- Closes the top of a robot's lamp column, and carries the sensor head.
- The column is a polished stainless tube, 120 mm outside with a 2 mm wall; the cap becomes part of it.
- The head's floor, 3 mm aluminium, lies on the cap. It has six 6.6 mm holes on a 76 mm circle about the column's axis, the first 30° from the front. M6 × 10 screws come from above.
- On the axis, a cable coupler hangs 21 mm below the head's floor, with a 20 mm ring nut. A cable with a 12 × 11 mm plug comes up to it.
- Worst load: a push on the head's rim that makes 17 N m at the joint.
- Exposure: UV-C light and disinfectant. Quantity: 200 a year.

Nobody can hold nuts inside a closed column, so the threads must be in the cap itself. The screws reach 7 mm past the head's floor, and 6 mm of 304 gives them six full turns. The load is small: 2 × 17/(6 × 0.038) is about 150 N on the worst screw.

The cap is a laser-cut disc of the tube's own diameter, 120 mm. It sits on the tube's end, so the weld can be dressed and polished flush with the mirror surface. Stainless matches the tube for welding and takes UV and disinfectant bare.

The middle hole is 40 mm. It passes the plug, and leaves 10 mm round the coupler's ring nut. Between this hole and the M6 threads, 15 mm of plate remain. The screws' tips come out inside the tube, 17 mm from its wall.

CAD program (build123d, mm):

```python
"""Column cap."""

import math
from collections import namedtuple
from build123d import *

UP = (0, 0, 1)
FRONT = (0, -1, 0)
REAR = (0, 1, 0)
SIDES = (1, -1)  # the robot's left, then its right
ENDS = (Location(), Rot(0, 0, 180))  # front, then rear
FLIP = Rot(180, 0, 0)
ON = (Align.CENTER, Align.CENTER, Align.MIN)
STEEL_T = 4
TUB_Z, TUB_X, TUB_Y, CHASSIS_TOP = 24, 200, 135, 235
SHELF_Z = 100
PLATE_TOP = CHASSIS_TOP + STEEL_T
CASTER_X = 162
CASTER_Y = 210
CASTER_PLATE_T = 3
CASTER_HOLES = 48
WHEEL_D, WHEEL_W, WHEEL_X = 150, 40, 174
AXLE_Z = WHEEL_D / 2
RIM_RECESS = 3.5
OUTPUT_X = 204
OUTPUT_CIRCLE = 31.5
HUB_END = WHEEL_X + WHEEL_W - RIM_RECESS
GEARBOX_L = 84
MOTOR_L = 76
BRAKE_L = 28
GEARBOX_X = OUTPUT_X - GEARBOX_L
MOTOR_X = GEARBOX_X - MOTOR_L
BRAKE_X = MOTOR_X - BRAKE_L
GEARBOX_HOLES = 58
MOTOR_CIRCLE = 70
MOTOR_FLANGE_T = 5
BRAKE_CIRCLE = 46
BRAKE_SUNK = 3.5
ENCODER_EARS = 44
ENCODER_EAR_T = 2
CARRIER_X = 170
CARRIER_T = 36
CARRIER_H = 76
LUG_H = 60
TAIL_H = 24
GUIDE_X = CARRIER_X - CARRIER_T / 2
GUIDE_Y = 66
BUSH_FLANGE_T = 3
SPRING_FITTED = 60
BUFFER_H = 10
CARRIER_TOP = AXLE_Z + CARRIER_H / 2
TAIL_Z = CARRIER_TOP - LUG_H
SPRING_Z = CARRIER_TOP + BUSH_FLANGE_T
SPRING_TOP = SPRING_Z + SPRING_FITTED
TRAVEL = TAIL_Z - (TUB_Z + STEEL_T + BUFFER_H)
BUMP_Z = TAIL_Z + TAIL_H + TRAVEL + BUFFER_H
SKIRT_X = 223
SKIRT_Y = 291
SKIRT_T = 2
SKIRT_SCREW_Y, SKIRT_SCREW_Z = (-40, -170), 222
PANEL_Z = 157
PANEL_HOLES = (222, 60)
PANEL_T = 2
BUMPER_Z = 66
RAIL_WALL = 2.5
CHARGE_Z = 130
CHARGE_HOLES = 120
LIDAR_Y = -236
LIDAR_Z = 190
LIDAR_HOLES = 40
THIN_T = 2
SPACER_X = 140
SPACER_Y = 118
COVER_X = 226
COVER_Y = 298
COVER_T = 3
FLOOR_Z, FRONT_TOP, REAR_TOP = 280, 567, 615
SEAM_Y = (-78, 110)
TIE_Y = -125
TIE_Z = 483
DRAFT = 1  # the walls lean in to leave the forming tool
FLOOR_T = 4
FLOOR_TOP = FLOOR_Z + FLOOR_T
GAP_H = FLOOR_Z - PLATE_TOP
DOT_X, DOT_Z = 121, 313
SONAR_Z = 498
SONAR_Y = -289.5
SONAR_PLATE = (166, 104)
SCANNER_Z = 268
SCANNER_W = 50
SCANNER_BODY = 36
GUARD_BASE = 4
GUARD_WALL = 3.5
GUARD_SCREW_Y = 19
GUARD_SCREW_Z = 291
GUARD_DRAFT = 1
GUARD_W = SCANNER_W + 0.1 + 2 * GUARD_WALL
GUARD_PIN_Z = GUARD_BASE + SCANNER_BODY / 2
GUARD_SEAT = 1.7
CONTROLLER_AT = (-139, 195)
AERIAL_AT = (-115, 262)
REAR_STOP_AT = (155, 185)
TUBE = 25
POST_X = 120
POST_Y = 90
DECK_EAR_X = 182
DECK_EAR_Y = -135
DECK_TOP = FRONT_TOP - COVER_T
COMPUTER_Y = -150
COMPUTER_Z = 440
ARCH_X = 175
ARCH_FOOT = 36
ARCH_SCREW_X = 150
ARCH_ROWS = 22
BATTERY_Y = 134
BATTERY_SIZE = (260, 168, 210)
STRAP_Y = 165
STRAP_T = 3
STRAP_FOOT = 26
FAN_X = 55
FAN_Z = 548
FAN_HOLES = 71.5
TOWER_Y = -117
COLUMN_D = 120
FLANGE_T = 6
FOOT_CIRCLE = 160
CAP_CIRCLE = 76
COLUMN_WAY_D = 40
SHELL_T = 1.5
TOWER_PLATE_T = 3
PILLAR_R, PILLAR_H = 106, 50
SOCKET_PLATE_Z = DECK_TOP + PILLAR_H
LAMPS = 5
LAMP_R = 125
HOLDER_HOLES = 44
HEAD_Z = 1569
HEAD_TOP = 1700
WINDOWS = 6
BEZEL_AT = 162
BOARD_T = 1.6
BOARD_PITCH = (70, 70)
BOARD_X = 87
BOARD_Z = 148
BOARD_PILLAR = 14
BOARD_HOLES = [(k * BOARD_PITCH[0], e * BOARD_PITCH[1] / 2) for k in (-1, 0, 1) for e in (-1, 1)]
RAIL_X = -11
RAIL_Z = 159
RAIL_L = 270


def at(x, y, z, normal=UP, across=None):
    """A place whose z axis is the normal."""
    return Location(Plane((x, y, z), x_dir=across or ((0, 1, 0) if abs(normal[0]) > 0.9 else (1, 0, 0)), z_dir=normal))


def grid(home, dx, dy, z=0):
    """The corners of a rectangle about a place."""
    return [home * Pos(x, y, z) for x in sorted({-dx / 2, dx / 2}) for y in sorted({-dy / 2, dy / 2})]


def ring(home, radius, count, z=0, start=0):
    """Places round a circle, the first toward -y."""
    return [home * Rot(0, 0, start + 360 * k / count) * Pos(0, -radius, z) for k in range(count)]


def both_ends(places):
    return [end * place for end in ENDS for place in places]


def on_cover(wall, along, z, depth=0):
    """A place on the outside of the module's leaning wall: "front", "rear", or a side (1 or -1)."""
    turn, reach = {"front": (0, COVER_Y), "rear": (180, COVER_Y), 1: (90, COVER_X), -1: (-90, COVER_X)}[wall]
    return Rot(0, 0, turn) * Pos(along, -reach, FLOOR_Z) * Rot(90 - DRAFT, 0, 0) * Pos(0, z - FLOOR_Z, -depth)


AXLES = [at(0, 0, AXLE_Z, (s, 0, 0)) for s in SIDES]
GUIDES = [Pos(s * GUIDE_X, 0, 0) * end * Pos(0, GUIDE_Y, 0) for s in SIDES for end in ENDS]  # left rear, left front, right rear, right front
PERCHES = [g * Pos(0, TUB_Y - STEEL_T - GUIDE_Y, BUMP_Z) for g in GUIDES]
CASTERS = grid(Pos(0, 0, SHELF_Z), 2 * CASTER_X, 2 * CASTER_Y)
SPACERS = [Pos(s * SPACER_X, k * SPACER_Y, PLATE_TOP) for s in SIDES for k in (-1, 0, 1)]
PANEL = at(0, SKIRT_T + PANEL_T - SKIRT_Y, PANEL_Z, FRONT)
CHARGER = at(0, SKIRT_Y - SKIRT_T, CHARGE_Z, REAR)
LIDARS = both_ends([Pos(0, LIDAR_Y, LIDAR_Z)])
BOARD = at(BOARD_X, STEEL_T - TUB_Y - BOARD_PILLAR, BOARD_Z, FRONT)
DIN_RAIL = at(RAIL_X, TUB_Y, RAIL_Z, REAR, (-1, 0, 0))
TOWER = Pos(0, TOWER_Y, 0)
FOOT = TOWER * Pos(0, 0, DECK_TOP)
SOCKET_PLATE = TOWER * Pos(0, 0, SOCKET_PLATE_Z)
HEAD, COLUMN_CAP, LID = (TOWER * Pos(0, 0, z) for z in (HEAD_Z, HEAD_Z - FLANGE_T, HEAD_TOP - SHELL_T))
BALLAST_PLATE = at(0, TOWER_Y - POST_Y - TUBE / 2, FLOOR_TOP, FRONT)
SONAR = at(0, SONAR_Y, SONAR_Z, FRONT)
SONAR_STANDS = TOWER_Y - POST_Y - TUBE / 2 - FLOOR_T - SONAR_Y
ARCH, STRAP, TRAY = Pos(0, SEAM_Y[1], FLOOR_TOP), Pos(0, STRAP_Y, FLOOR_TOP), Pos(0, BATTERY_Y, FLOOR_TOP)
GUARDS = [on_cover(s, 0, SCANNER_Z) * Rot(0, 0, 90 - 90 * s) for s in SIDES]
TIES = [on_cover(s, s * TIE_Y, TIE_Z, COVER_T) * Rot(0, 0, 90 - 90 * s) for s in SIDES]
FANS = [on_cover("rear", s * FAN_X, FAN_Z, COVER_T) for s in SIDES]
CRADLE, AERIAL, REAR_STOP = (Pos(*spot, REAR_TOP) for spot in (CONTROLLER_AT, AERIAL_AT, REAR_STOP_AT))
HOLDERS = ring(SOCKET_PLATE, LAMP_R, LAMPS, TOWER_PLATE_T, start=180)
BEZELS = ring(HEAD, BEZEL_AT, WINDOWS, TOWER_PLATE_T)
PILLARS = ring(FOOT, PILLAR_R, LAMPS)
EARTHS = [*[Pos(-75, y, FLOOR_TOP) for y in (25, 10, -5)], *ring(FOOT, 72, 1, FLANGE_T, start=-120), ring(SOCKET_PLATE, 85, 1, start=-135)[0] * FLIP]  # paint is masked under the lugs
Unit = namedtuple("Unit", "place size holes sockets")
FOOT_T = 3
DRIVER = Unit(at(-64, -TUB_Y, 155, FRONT), (116, 90, 34), (128, 56), {
    "plus": (-44, 28), "minus": (-24, 28), "left motor": (24, -28), "right motor": (-24, -28), "counts": (0, 28), "bus": (24, 10), "stop": (-44, 0)})
COMPUTER = Unit(at(-POST_X - TUBE / 2 - FLOOR_T, COMPUTER_Y, COMPUTER_Z, (-1, 0, 0), UP), (146, 92, 48), (158, 74), {
    "power": (55, -20), "driver": (-33, 25), "board": (-11, 25), "front lidar": (11, 25), "service": (33, 25), "rear lidar": (55, 25),
    "router": (-55, 25), "battery": (-44, -20)})
EDGE_COUPLER = Unit(Pos(52, -230, SHELF_Z + STEEL_T) * Rot(0, 0, 90), (44, 20, 14), (56, 0), {"edge": (11, 0), "relay": (-11, 0)})
INVERTER = Unit(Pos(0, TOWER_Y, FLOOR_TOP), (190, 126, 62), (202, 100), {"plus": (75, -20), "minus": (75, 25), "mains": (-75, -35), "earth": (-75, 35)})
ROUTER = Unit(Pos(-180, TOWER_Y, FLOOR_TOP) * Rot(0, 0, 90), (96, 64, 28), (108, 0), {"link": (32, 14), "left scanner": (32, -14), "right scanner": (8, 14), "dock": (-24, -18), "aerial": (-24, 0)})
LAMP_CONTACTORS = [Unit(Pos(174, y, FLOOR_TOP) * Rot(0, 0, 90), (52, 40, 56), (64, 0), {"in": (15, 10), "out": (-15, 10), "control": (0, -10)}) for y in (-136, -214)]
MAIN_FUSE = Unit(Pos(176, -58, FLOOR_TOP) * Rot(0, 0, 90), (52, 40, 30), (64, 0), {"in": (16, 0), "base": (-15, 10), "lamps": (-15, -10)})
BATTERY = Unit(TRAY * Pos(0, 0, THIN_T), BATTERY_SIZE, None, {"plus": (95, -62), "minus": (-95, -62), "inverter": (-70, -62), "remote": (0, -62),
                                                              "charge": (70, -62), "data": (-24, -62), "release": (24, -62)})
CHARGE_POST, FUSE_POST_X = Pos(*BATTERY.sockets["charge"], BATTERY_SIZE[2]), 12
CHARGE_FUSE = Unit(BATTERY.place * CHARGE_POST * Pos(-FUSE_POST_X, 0, 0), (44, 20, 14), None, {"in": (-FUSE_POST_X, 0)})
BALLASTS = [Unit(BALLAST_PLATE * Pos(50 * (k - 2), 82, FLOOR_T) * Rot(0, 0, 90), (126, 40, 26), (138, 0), {"in": (-45, -9), "on": (-45, 9), "lamp": (40, 0)}) for k in range(LAMPS)]


def feet(*units):
    return [place for unit in units for place in grid(unit.place, *unit.holes, FOOT_T)]


Screws = namedtuple("Screws", "standard d length places")
CAP, BUTTON, SUNK = "ISO4762", "ISO7380", "ISO10642"
BOLT_SQUARE = MOTOR_CIRCLE / math.sqrt(2)
BRAKE_HOLES, ENCODER_HOLES = ring(Location(), BRAKE_CIRCLE / 2, 3, start=90), grid(Location(), 0, ENCODER_EARS)
OUTPUT_HOLES = ring(Location(), OUTPUT_CIRCLE / 2, 4, start=45)
WASHER_T, LUG_T = 1, 1
SCREWS = {
    "Caster screw": Screws(CAP, 6, 12, [p * FLIP for c in CASTERS for p in grid(c, CASTER_HOLES, CASTER_HOLES, -CASTER_PLATE_T)]),
    "Gearbox screw": Screws(CAP, 5, 20, [p for a in AXLES for p in grid(a, GEARBOX_HOLES, GEARBOX_HOLES, CARRIER_X)]),
    "Motor screw": Screws(CAP, 4, 12, [p * FLIP for a in AXLES for p in grid(a, BOLT_SQUARE, BOLT_SQUARE, GEARBOX_X - MOTOR_FLANGE_T)]),
    "Brake screw": Screws(CAP, 3, 30, [a * p * Pos(0, 0, BRAKE_X + BRAKE_SUNK) * FLIP for a in AXLES for p in BRAKE_HOLES]),
    "Encoder screw": Screws(BUTTON, 3, 6, [a * p * Pos(0, 0, BRAKE_X - ENCODER_EAR_T) * FLIP for a in AXLES for p in ENCODER_HOLES]),
    "Wheel screw": Screws(BUTTON, 5, 16, [a * p * Pos(0, 0, HUB_END) for a in AXLES for p in OUTPUT_HOLES]),
    "Lower rod screw": Screws(BUTTON, 8, 16, [g * Pos(0, 0, TUB_Z) * FLIP for g in GUIDES]),
    "Upper rod screw": Screws(BUTTON, 8, 16, [g * Pos(0, 0, SPRING_TOP + STEEL_T) for g in GUIDES]),
    "Perch screw": Screws(CAP, 6, 12, [p * at(0, STEEL_T, z, REAR) for p in PERCHES for z in (22, SPRING_TOP - BUMP_Z - 18)]),
    "Driver screw": Screws(CAP, 4, 8, feet(DRIVER)),
    "Computer screw": Screws(CAP, 4, 8, feet(COMPUTER)),
    "Coupler screw": Screws(CAP, 4, 8, feet(EDGE_COUPLER)),
    "Rail screw": Screws(BUTTON, 4, 6, grid(DIN_RAIL, RAIL_L - 50, 0, 1)),
    "Board screw": Screws(BUTTON, 3, 6, [BOARD * Pos(x, y, BOARD_T) for x, y in BOARD_HOLES]),
    "Lidar screw": Screws(BUTTON, 3, 8, [p * FLIP for lidar in LIDARS for p in grid(lidar, LIDAR_HOLES, LIDAR_HOLES, -THIN_T)]),
    "Lidar bracket screw": Screws(BUTTON, 4, 6, [p * FLIP for lidar in LIDARS for p in grid(lidar, 104, 36, CHASSIS_TOP - THIN_T - LIDAR_Z)]),
    "Lower spacer screw": Screws(CAP, 8, 16, [p * Pos(0, 0, -STEEL_T) * FLIP for p in SPACERS]),
    "Upper spacer screw": Screws(CAP, 8, 16, [p * Pos(0, 0, GAP_H + FLOOR_T) for p in SPACERS]),
    "Top plate screw": Screws(BUTTON, 6, 12, both_ends(grid(Pos(0, -192, PLATE_TOP), 2 * TUB_X - 38, 70))),
    "Skirt screw": Screws(BUTTON, 4, 8, both_ends([at(s * SKIRT_X, y, SKIRT_SCREW_Z, (s, 0, 0)) for s in SIDES for y in SKIRT_SCREW_Y])),
    "Bumper nose screw": Screws(BUTTON, 4, 8, both_ends(grid(at(0, -SKIRT_Y - RAIL_WALL, BUMPER_Z, FRONT), 100, 0))),
    "Bumper side screw": Screws(BUTTON, 4, 8, both_ends([at(s * (SKIRT_X + RAIL_WALL), y, BUMPER_Z, (s, 0, 0)) for s in SIDES for y in (-95, -165)])),
    "Panel screw": Screws(BUTTON, 3, 6, grid(PANEL, *PANEL_HOLES, PANEL_T + SKIRT_T)),
    "Charger screw": Screws(BUTTON, 4, 10, grid(CHARGER, CHARGE_HOLES, 0, SKIRT_T)),
    "Floor unit screw": Screws(CAP, 4, 8, feet(INVERTER, ROUTER, *LAMP_CONTACTORS, MAIN_FUSE)),
    "Ballast screw": Screws(CAP, 4, 8, feet(*BALLASTS)),
    "Earth screw": Screws(CAP, 4, 6, [p * Pos(0, 0, LUG_T) for p in EARTHS]),
    "Charge fuse screw": Screws(CAP, 4, 16, [CHARGE_FUSE.place * Pos(FUSE_POST_X, 0, CHARGE_FUSE.size[2])]),
    "Strap screw": Screws(CAP, 4, 8, grid(STRAP, BATTERY_SIZE[0] + STRAP_FOOT + 10, 0, STRAP_T)),
    "Arch foot screw": Screws(CAP, 4, 10, grid(ARCH, 2 * ARCH_X + ARCH_FOOT + 6, 0, FLOOR_T)),
    "Sonar plate screw": Screws(BUTTON, 4, 8, grid(SONAR, SONAR_PLATE[0] + 26, 40, THIN_T - SONAR_STANDS)),
    "Deck screw": Screws(SUNK, 6, 20, grid(FOOT, 170, 2 * POST_Y)),
    "Column foot screw": Screws(CAP, 6, 16, ring(FOOT, FOOT_CIRCLE / 2, 6, FLANGE_T, start=30)),
    "Head screw": Screws(CAP, 6, 10, ring(HEAD, CAP_CIRCLE / 2, 6, TOWER_PLATE_T, start=30)),
    "Front cover screw": Screws(BUTTON, 4, 10, [on_cover("front", s * DOT_X, DOT_Z, -WASHER_T) for s in SIDES]),
    "Rear cover screw": Screws(BUTTON, 4, 10, [on_cover("rear", s * DOT_X, DOT_Z, -WASHER_T) for s in SIDES]),
    "Cover deck screw": Screws(BUTTON, 4, 10, [Pos(s * x, y, FRONT_TOP + WASHER_T) for x, y in ((DECK_EAR_X, DECK_EAR_Y), (138, -5)) for s in SIDES]),
    "Cover arch screw": Screws(BUTTON, 4, 10, grid(Pos(0, SEAM_Y[1], REAR_TOP), 2 * ARCH_SCREW_X, ARCH_ROWS, WASHER_T)),
    "Cover side screw": Screws(BUTTON, 4, 10, [on_cover(s, s * 80, GUARD_SCREW_Z, -WASHER_T) for s in SIDES]),
    "Cover tie screw": Screws(BUTTON, 4, 10, [t * Pos(0, 0, COVER_T + WASHER_T) for t in TIES]),
    "Guard screw": Screws(BUTTON, 4, 10, [on_cover(s, y, GUARD_SCREW_Z, -GUARD_SEAT) for s in SIDES for y in (-GUARD_SCREW_Y, GUARD_SCREW_Y)]),
    "Scanner screw": Screws(BUTTON, 4, 12, [g * at(e * (GUARD_W / 2 + (GUARD_PIN_Z - GUARD_BASE + 4) * math.tan(math.radians(GUARD_DRAFT))), 0, GUARD_PIN_Z, (e, 0, 0)) for g in GUARDS for e in (-1, 1)]),
    "Fan screw": Screws(BUTTON, 4, 35, [p for f in FANS for p in grid(f, FAN_HOLES, FAN_HOLES, COVER_T)]),
    "Cradle screw": Screws(BUTTON, 4, 12, grid(CRADLE, 60, 0, 3)),
    "Socket plate screw": Screws(BUTTON, 4, 10, [p * Pos(0, 0, PILLAR_H + TOWER_PLATE_T) for p in PILLARS]),
    "Lamp holder screw": Screws(BUTTON, 3, 8, [p for h in HOLDERS for p in grid(h, HOLDER_HOLES, 0, 4)]),
    "Bezel screw": Screws(BUTTON, 4, 8, [p * FLIP for b in BEZELS for p in grid(b * Pos(0, 12.5, 0), 64, 0, -TOWER_PLATE_T)]),
    "Lid screw": Screws(BUTTON, 4, 6, ring(LID, BEZEL_AT - 12.5, WINDOWS, SHELL_T)),
}


def holes(places, d, home, reach=14):
    """Through holes in the piece that stands at home."""
    with Locations(*[home.inverse() * place for place in places]):
        Cylinder(d / 2, 2 * reach, mode=Mode.SUBTRACT)


def tapped(home, *names, reach=14):
    for name in names:
        holes(SCREWS[name].places, SCREWS[name].d, home, reach)


with BuildPart() as cap:
    Cylinder(COLUMN_D / 2, FLANGE_T, align=ON)
    Hole(COLUMN_WAY_D / 2)
    tapped(COLUMN_CAP, "Head screw")

result = cap.part
```
